A rigid rear axle on a small electric vehicle may rise, fall and roll but must not shift sideways, and one rod from frame to axle holds it. The rod joins two bought spherical rod ends whose eye centres stand 434 mm apart; each has a male M12 thread that ends 54 mm from its eye centre and carries a 6 mm jam nut, and the length must be adjustable at assembly. It pushes or pulls with up to 8.3 kN when the laden axle slides against a kerb, sits low in spray and salt, and is needed 200 times a year.

With a spherical joint at each end the rod sees only push and pull. A straight piece of 20 mm round bar in S235 does the job, sawn to length, tapped at both ends and zinc plated against the spray.

The length is 434 - 2 x 34 = 366 mm. Each rod end then has 20 mm of thread in the bar, 1.7 times its diameter. The holes are tapped 28 mm deep, so the ends can also be screwed further in to set the axle's place.

The weakest section is the ring round the thread: 8,300 N / 201 mm² = 41 MPa. As a strut of 434 mm between the eyes, the bar buckles at π² x 210,000 x 7,854/434² = 86 kN, ten times the load. A thinner bar would pass too, but would leave less than 4 mm of wall round the M12 thread.

CAD program (build123d, mm):

```python
"""Panhard rod."""

import math
from build123d import *

SIDES = (1, -1)  # the two ends of the bar
MOUNT_Y = (0, 850, 1790, 2415)
PANHARD_EYES = ((-265, MOUNT_Y[2], 425), (168, MOUNT_Y[2], 395))
PANHARD_D = 20
PANHARD_TAP = 28


def pin(d, start, way, length):
    return Solid.make_cylinder(d / 2, length, Plane(origin=start, z_dir=way))


PANHARD_L = round(math.dist(*PANHARD_EYES)) - 2 * 34
d = PANHARD_D
length = PANHARD_L
thread_d = 12
depth = PANHARD_TAP

with BuildPart() as p:
    Cylinder(d / 2, length)
    add([pin(thread_d, (0, 0, s * length / 2), (0, 0, -s), depth) for s in SIDES], mode=Mode.SUBTRACT)

result = p.part
```
